A telescopic fork carries carts on a deck. Two of these parts hang under each deck, one on each side of a rail, and hold the followers that run in it.

Datum: the deck's underside; x from the outer end of its flat, 980 mm long.
- Cam followers, 12 mm stud, 25 mm long, with a 6 mm nut: x = 672 and 958, 28 mm down.
- Adjustable M12 side pads: x = 704 and 884, 28 mm down.
- Chain pins with 6 mm clips, fitted from the side: x = 34.5 and 905.5, 17 mm down.
- A fixed part passes 56 mm below the deck. With the fork in, it rises past the deck at x = 988, from a corner of 25 mm radius.
- Load on each part: 1.38 kN, shared equally at x = 130, 300, 600 and 770.
- Indoors, start-stop use all shift. 320 a year.

The worst section is at the outer follower. Three of the four load points lie beyond it: 344 N x (542 + 372 + 72) mm = 339 N m. The room below allows a depth of 46 mm with 10 mm to spare, or 6 mm at the rounded inner corner. At 12 mm thick, less the follower's hole, the section modulus is about 3,700 mm³, so the stress is 92 MPa even without the deck's help. S355 suits that under repeated loading.

The 12 mm thickness also leaves 13 mm of the follower's stud for its nut. The pads' holes are tapped, so a pad can be screwed in or out and locked. Two 8 mm holes let the chain pins and their clips through.

The cheek is 972 mm long. Its lower edge rises over the outermost 84 mm to a depth of 15 mm, where there is almost no bending.

It is laser-cut, drilled and tapped, and welded to the deck. The follower holes are reamed in line afterwards, since welding moves them.

CAD program (CadQuery, mm):

```python
"""Top cheek. The brief's datum lies at x = -620, z = 227 here, and y = 0 is the middle of the thickness."""

import cadquery as cq

EDGE_BREAK = 0.3  # smaller holes aren't chamfered: they lie under nuts, or are too small for a finger
RAIL_X = -130
RAIL_L = 980
RAIL_Z = 174
RAIL_FRONT, RAIL_BACK = RAIL_X - RAIL_L / 2, RAIL_X + RAIL_L / 2
ROLLER_STUD = 12
GROOVE_Z = 25
SHEAVE_R = 36
TINE_T = 12
DECK_Z = 227
TOP_CHEEK_Z = 181
TOP_ROLLERS = (52, 338)
TOP_PADS = (84, 264)
LINK_PIN_IN = 4.5
PIN_ACCESS_D = 8
LUG_L, LUG_Z = 28, RAIL_Z + SHEAVE_R
TOP_LUGS = (-595, 295)

corners = [
    (RAIL_FRONT + 6, DECK_Z),
    (RAIL_FRONT + 6, DECK_Z - 15),
    (RAIL_FRONT + 90, TOP_CHEEK_Z),
    (RAIL_BACK - 2, TOP_CHEEK_Z),
    (RAIL_BACK - 2, DECK_Z),
]

cheek = cq.Workplane("XZ").polyline(corners).close().extrude(TINE_T / 2, both=True)
for (x, z), r in zip(corners[1:4], (6, 30, 6)):
    cheek = cheek.edges("|Y").edges(cq.selectors.NearestToPointSelector((x, 0, z))).fillet(r)
cheek = cheek.faces("<Y or >Y").edges().chamfer(EDGE_BREAK)

cheek = (
    cheek.faces("<Y")
    .workplane(origin=(0, 0, 0))
    .pushPoints([(x, RAIL_Z + GROOVE_Z) for x in (*TOP_ROLLERS, *TOP_PADS)])
    .hole(ROLLER_STUD)
    .faces("<Y")
    .workplane(origin=(0, 0, 0))
    .pushPoints([(x + s * (LUG_L / 2 - LINK_PIN_IN), LUG_Z) for x, s in zip(TOP_LUGS, (1, -1))])
    .hole(PIN_ACCESS_D)  # the chains' pins go in and out here
)

result = cheek
```
